Each corner of the robot has a flat guard arm that slides through slots in two upright frame plates, 38 mm apart. The two slots take the arm's bending. Your part sits on the outer plate, stops the arm from sliding, and passes a 1,100 N push along it into that plate.

Measure out from the plate's face and up from the arm's top face. The arm is 28 mm wide and has two M4 bolt holes on its centreline, 18 and 30 mm out. The plate has two M4 threads 22 mm up, 6 mm to either side of that centreline. It is 6 mm thick, of 6061-T6; its slot ends 0.3 mm above the arm, and a window 24 mm wide lies behind your part, from 6.5 to 15.5 mm up. On two corners a brace is clamped by the outer bolt, and its underside lies 10 mm above the arm.

Socket-head screws are 7 mm across the head, and a straight key must reach them. 200 a year, used indoors.

The part is an angle: a foot on the plate and a leg lying on the arm. The brace sets the leg's thickness at 10 mm. A bent sheet that thick would need a large radius just where the screw heads sit, so I mill the angle from 6061-T6 block.

The arm's push goes through two M4 bolts in shear, at 1,100 / (2 × 8.8) = 63 MPa, then straight down the leg into the plate. There it meets the strip between slot and window, 6.2 mm high and 6 mm thick. Taken as a beam resting on its ends, the strip bends with (1,100 × 24 / 8) / (6.2 × 6² / 6) = 89 MPa, well under the 240 MPa at which 6061-T6 yields. The leg's 24 × 10 mm section hardly notices it.

The foot is 6 mm thick. The inside corner has a 4.5 mm radius, which suits an ordinary cutter and still leaves 4 mm to the nearest screw heads in both directions. The leg is 37 mm long, 7 mm past the outer hole's centre.

All holes are 4.5 mm clearance, drilled from two sides in a jig. The profile is constant across the width, so it is milled from one side.

CAD program (CadQuery, mm):

```python
"""Guard bracket. An angle that keeps the guard arm in its slots; x points out from the plate's face, y up from the leg's mid-thickness, 5 mm above the arm's top face."""

import cadquery as cq

CLEAR = {2: 2.4, 3: 3.4, 4: 4.5, 5: 5.5}
CARRIER_W = 44
WHEELBASE = 330
BODY_END = WHEELBASE / 2 + CARRIER_W / 2
BRACKET_W = 24
BRACKET_L = 37
BRACKET_T = 10
BRACKET_FOOT = 6
BRACKET_SCREW_X, BRACKET_SCREW_Z = 6, 17
GUARD_BOLT_Y = (205, 217)

top = BRACKET_SCREW_Z + 6

part = (
    cq.Workplane("XY")
    .polyline([
        (0, -BRACKET_T / 2),
        (BRACKET_L, -BRACKET_T / 2),
        (BRACKET_L, BRACKET_T / 2),
        (BRACKET_FOOT, BRACKET_T / 2),
        (BRACKET_FOOT, top),
        (0, top),
    ])
    .close()
    .extrude(BRACKET_W / 2, both=True)
    .edges("|Z").edges(">X").fillet(1)
    .edges(cq.selectors.NearestToPointSelector((BRACKET_FOOT, BRACKET_T / 2, 0))).fillet(4.5)
    .edges(cq.selectors.NearestToPointSelector((BRACKET_FOOT, top, 0))).fillet(2)
)

screw_holes = (
    cq.Workplane("YZ")
    .pushPoints([(BRACKET_SCREW_Z, side * BRACKET_SCREW_X) for side in (-1, 1)])
    .circle(CLEAR[4] / 2)
    .extrude(BRACKET_FOOT)
)
bolt_holes = (
    cq.Workplane("XZ", origin=(0, BRACKET_T / 2, 0))
    .pushPoints([(y - BODY_END, 0) for y in GUARD_BOLT_Y])
    .circle(CLEAR[4] / 2)
    .extrude(BRACKET_T)
)

result = part.cut(screw_holes).cut(bolt_holes)
```
